- Carries one scoop-shaped knife under a swinging bar, and throws the cut strip of dough up and forward.
- Datum: the middle of the bar's underside; x forward, z up.
- Bar: 22 wide, 10 thick. An M6 screw comes down through a cross slot at x = -1, along which the holder is set sideways.
- Knife: edge at x = 39, z = -21, nose 30° down. Its flat ears are 0.8 thick, their undersides 8.2 above the edge, square to the knife. M4 screws 13.5 behind the edge, at y = -21.5 and 24.5. The scoop between the ears is 30 wide.
- Nothing below z = -18: the tray passes close under the edge.
- Must not go on back to front.
- 20 N backward at the edge. Wet dough, hand washing.
- 800 a year.

A sloping seat, a steep throwing face and a stop against the bar have to sit exactly to each other. I mill them into one block of 6061, 50 x 58 x 20 mm, in three set-ups. Aluminium keeps the swinging mass low, and black anodising protects it in hand washing.

The seat slopes 30° and carries the knife's ears. Between them a chute 32 mm wide clears the scoop by 1 mm a side. Its back face rises at 65° and ends at x = 12, 1 mm ahead of the bar, so the strip clears the bar's lower edge. The face leans back as it rises, so the strip meets the bar's front about 2 mm higher up, which turns it upright, and it slides up the bar from there.

A lip 3 mm thick and 5 high hooks behind the bar. It keeps the holder square while it slides along the slot. Turned round, the lip no longer matches the off-centre screw.

The bar's screw has 15 mm of M6 thread, the knife's screws about 9 mm of M4. The underside is at z = -15, so the edge always runs lowest.

The part in CadQuery (millimetres):

```python
"""Knife holder. The knife's ears lie on its sloping seat, and the scoop hangs in the chute."""

import math
import cadquery as cq

THICK = 6
POST = 22
POST_OFFSET = -47
POST_ENDS = (-15, 568)
HOLDER_X, HOLDER_W, HOLDER_H, HOLDER_LIP, HOLDER_BOLT_X = (-14, 36), 58, 20, 5, -1  # from the crossbar's middle; lip and off-centre bolt let it on one way only
EDGE_R, EDGE_AHEAD, KNIFE_TILT = 553, 39, 30  # the edge from the pivot that the bar swings about, and from the bar's middle; the knife stands nose down
KNIFE_T = 0.8
KNIFE_DEPTH = 9
KNIFE_MOUTH = 30
KNIFE_SCREW_BACK = 13.5
KNIFE_SCREW_Y = (-21.5, 24.5)
CHUTE_X, CHUTE_W, CHUTE_ANGLE = 12, KNIFE_MOUTH + 2, 65  # the holder's face that turns the strip up and throws it
CROSSBAR_B = POST_ENDS[1] + THICK
EDGE_Z = math.sqrt(EDGE_R**2 - (POST_OFFSET + EDGE_AHEAD) ** 2) - CROSSBAR_B
KNIFE = cq.Location((EDGE_AHEAD, 0, EDGE_Z), (0, 1, 0), KNIFE_TILT)  # on its holder, from the middle of its edge
SEAT = cq.Plane(KNIFE * cq.Location((-KNIFE_SCREW_BACK, 0, KNIFE_DEPTH - KNIFE_T)))
CHUTE = cq.Plane(cq.Location((CHUTE_X, 0, 0), (0, 1, 0), CHUTE_ANGLE))
UP, AHEAD = (True, True, False), (False, True, False)

length = HOLDER_X[1] - HOLDER_X[0]
above_bar = cq.Workplane("XY", origin=(-POST / 2, 0, 0)).box(length, HOLDER_W, HOLDER_LIP, centered=AHEAD)
above_seat = cq.Workplane(SEAT).box(length, HOLDER_W, HOLDER_H, centered=UP)
chute = cq.Workplane(CHUTE).box(2 * length, CHUTE_W, length, centered=UP)
bolt_hole = cq.Workplane("XY", origin=(HOLDER_BOLT_X, 0, 0)).circle(6 / 2).extrude(-HOLDER_H)
knife_screws = (
    cq.Workplane(SEAT)
    .workplane(offset=KNIFE_T)
    .pushPoints([(0, y) for y in KNIFE_SCREW_Y])
    .circle(4 / 2)
    .extrude(-HOLDER_H)
)

result = (
    cq.Workplane("XY", origin=(HOLDER_X[0], 0, HOLDER_LIP - HOLDER_H))
    .box(length, HOLDER_W, HOLDER_H, centered=AHEAD)
    .cut(above_bar)
    .cut(above_seat)
    .cut(chute)
    .cut(bolt_hole)
    .cut(knife_screws)
)
```
